- One tooth's winding in a 24 V three-phase servo motor: four in series make a phase, in star.
- Each tooth carries 0.123 mWb from an eight-pole rotor. At 5,000 rpm the line voltage must stay under 24 V.
- Current: 7.4 A rms continuous, 23 A for 3 s.
- Datum: shaft axis and tooth centreline. The insulated tooth is 2.9 mm wide and 35.8 mm long. Winding room runs from 10.35 to 15.7 mm radius, and the next tooth's share begins 15° away.
- End room: a metal flange 5.1 mm from the front of the iron, a circuit board 5.6 mm from the rear.
- Insulators: at each end a round saddle, 2.5 mm wide, carries the turns over the tooth and stands 1.85 mm from the iron. The rear insulator's outer wall, from 15.72 mm radius, holds both leads in 0.8 mm slots, in line with the board's holes. Seen from the front with the tooth upward, the holes lie 1.9 mm left of the centreline and 16.1 mm above the axis, and 2.9 mm right and 15.9 mm above.
- Both ends must pass through that 1.2 mm board, in holes just outside the winding, and be soldered.
- The tooth is wound before the ring is closed, so it is open all round.
- 72,000 a year.

Voltage sets the turns. Eleven on each of four teeth link 44 × 0.123 = 5.4 mWb, which peaks at 19.6 V between lines at 5,000 rpm. At 7.4 A the copper's own drop adds √3 × 10.5 A peak × 0.18 ohm = 3.3 V at 120 °C, so the lines need 22.9 V before inductance. Twelve turns would need 25 V.

The current asks for the thickest wire that fits: 0.8 mm enamelled copper, 0.88 mm over its coating. A phase then has about 0.13 ohm, from 3.9 m of 0.50 mm² wire, so the three lose 3 × 7.4² × 0.13 = 21 W cold.

A flyer lays the turns at 0.89 mm pitch in layers of 6, 4 and 1, nested in the grooves below. The layers shorten because the slot narrows toward the shaft. Neighbouring coils stay 0.25 mm apart.

At the front the turns are plain half circles and end 0.8 mm from the flange. The crossings to the next turn are at the rear, where there is more room, and clear the board by 0.85 mm. Both leads step outward there and stand 0.6 mm through the board for soldering, with the enamel stripped from their last 1.8 mm.

CAD program (CadQuery, mm):

```python
"""Coil."""

import math
import cadquery as cq

SHEET, SHEETS = 0.5, 70
STACK = SHEET * SHEETS
TOOTH_W = 2.5
SLOT_FLOOR = 15.9
LINER_T = 0.2
LINER_OVER = 0.4
WIRE, WIRE_PITCH, TURNS = 0.8, 0.89, (6, 4, 1)  # grade 2 enamel makes 0.884; turns in each layer
LAYERS = [TOOTH_W / 2 + LINER_T + WIRE_PITCH * (0.5 + k * math.cos(math.radians(30))) for k in range(len(TURNS))]
OUTER_TURN = SLOT_FLOOR - LINER_T - WIRE_PITCH / 2
CROWNS = (1.95, 3.2, 3.9)  # height of each layer's rear end turns, where they cross the layer below
JOG_R, JOG_ANGLE, FINISH_JOG, TAIL = 1.6, 42, 130, 0.6  # both leads step out into the rear insulator's slots
REAR_WALL_H = 5.6
BOARD_T = 1.2


def polar(r, angle):
    return r * math.cos(math.radians(angle)), r * math.sin(math.radians(angle))


def coil_legs():
    """Where the wire lies beside the tooth on +y, leg by leg, and its layer: up the left flank and down the right one."""
    first = [OUTER_TURN - k * WIRE_PITCH for k in range(TURNS[0])]
    second = [OUTER_TURN - (k + 0.5) * WIRE_PITCH for k in range(TURNS[1])][::-1]
    return [(cq.Vector(s * LAYERS[n], y), n) for n, layer in enumerate((first, second, first[:TURNS[2]])) for y in layer for s in (-1, 1)]


JOG = 2 * JOG_R * (1 - math.cos(math.radians(JOG_ANGLE)))
JOGS = [cq.Vector(0, 1), cq.Vector(*polar(1, FINISH_JOG))]  # the ways that start and finish step
COIL_ENDS = [coil_legs()[k][0] + way * JOG for k, way in zip((0, -1), JOGS)]


def coil_path():
    """The wire's centre line from the start lead on: ("feed", length) and ("bend", angle, radius, toward). The stack runs from z = 0 to STACK."""
    legs, tip, jog, along = coil_legs(), -REAR_WALL_H - BOARD_T - TAIL, math.radians(JOG_ANGLE), cq.Vector(0, 0, 1)
    step_aside = lambda way, heading: [("bend", JOG_ANGLE, JOG_R, way), ("bend", JOG_ANGLE, JOG_R, heading * math.sin(jog) - way * math.cos(jog))]
    z = -LINER_OVER
    lead = ("feed", z - 2 * JOG_R * math.sin(jog) - tip)
    moves = [lead, *step_aside(-JOGS[0], along)]
    for k, ((here, _), (there, layer)) in enumerate(zip(legs, legs[1:])):
        step = there - here
        end = step.Length / 2 - LINER_OVER - CROWNS[layer] if k % 2 else STACK + LINER_OVER
        moves += [("feed", abs(end - z)), ("bend", 180, step.Length / 2, step.normalized())]
        z = end
    return COIL_ENDS[0] + along * tip, [*moves, ("feed", z + LINER_OVER), *step_aside(JOGS[1], -along), lead]


start, moves = coil_path()
at, heading = start, cq.Vector(0, 0, 1)
path = []
for kind, size, *bend in moves:
    if kind == "feed":
        piece = cq.Edge.makeLine(at, at + heading * size)
    else:
        (radius, toward), a = bend, math.radians(size)
        piece = cq.Edge.makeThreePointArc(*[at + heading * (radius * math.sin(t)) + toward * (radius * (1 - math.cos(t))) for t in (0, a / 2, a)])
    path.append(piece)
    at, heading = piece.endPoint(), piece.tangentAt(1)

result = (
    cq.Workplane("XY", origin=start.toTuple())
    .circle(WIRE / 2)
    .sweep(cq.Wire.assembleEdges(path), transition="transformed")
)
```
